A technician opens and shuts a pump head with this lever, swinging it half a turn by hand at each tube change. It stands square on a 9 mm camshaft, in an M5 cross hole whose seat is a 6.5 mm spot face 2.5 mm from the shaft's axis, with thread from 1.2 mm on the near side of the axis to 4.4 mm beyond it. At both ends of the swing it rests on a rib in a channel at least 7 mm wide, 3 mm below the line through the camshaft's axis, which runs out of the block no more than 39 mm from that axis. The hand normally brings up to 22 N and may force it with 35 N, about 45 mm out; nothing may reach further than 90 mm from the axis, the surface is wiped with 70% ethanol, and 2,000 are made each year.

A straight round lever is enough, so it is turned in one piece from stainless 303, which ethanol leaves alone, and brushed for the hand. The rod is 5.96 mm across. It fits the spot face, has at least 0.5 mm on each side in the channel, and lies on a rib at both ends of the swing.

The grip is 8 mm across, too thick for the channel, so it begins 39 mm from the camshaft's axis, where the channel has run out. It is 11.5 mm long with chamfered ends, and its middle lies 44.75 mm out.

The weak place is the thread. A shoulder seats 2.5 mm from the axis, so the lever arm to the M5 core is 42.25 mm: 22 x 42.25 / 6.4 = 145 MPa. An M4 core would see about 305 MPa and bend. Forced with 35 N, the M5 comes to about 230 MPa, close to yield. The thread ends 3.7 mm past the axis and stays inside the camshaft.

The model, in FreeCAD:

```python
"""Lever."""

import FreeCAD as App
import Part
from FreeCAD import Vector

RUNNING = 0.04
LEVER_L = 50.5
ROD_D = 6
GRIP_D = 8
GRIP_L = 11.5
LEVER_THREAD = 5
LEVER_SEAT = 2.5
LEVER_TAIL = 3.7


def turned(*outline):
    """A round piece from its outline of (diameter, z)."""
    points = [Vector(d / 2, 0, z) for d, z in outline]
    profile = Part.Face(Part.makePolygon(points + points[:1]))
    return profile.revolve(Vector(0, 0, 0), Vector(0, 0, 1), 360)


def lever_outline():
    rod, grip = ROD_D - RUNNING, LEVER_L - GRIP_L
    return [(LEVER_THREAD - 1, -LEVER_TAIL), (LEVER_THREAD, 0.5 - LEVER_TAIL), (LEVER_THREAD, LEVER_SEAT), (rod, LEVER_SEAT), (rod, grip),
            (GRIP_D - 0.8, grip), (GRIP_D, grip + 0.4), (GRIP_D, LEVER_L - 0.6), (GRIP_D - 1.2, LEVER_L)]


result = turned((0, -LEVER_TAIL), *lever_outline(), (0, LEVER_L))
Part.show(result)
```
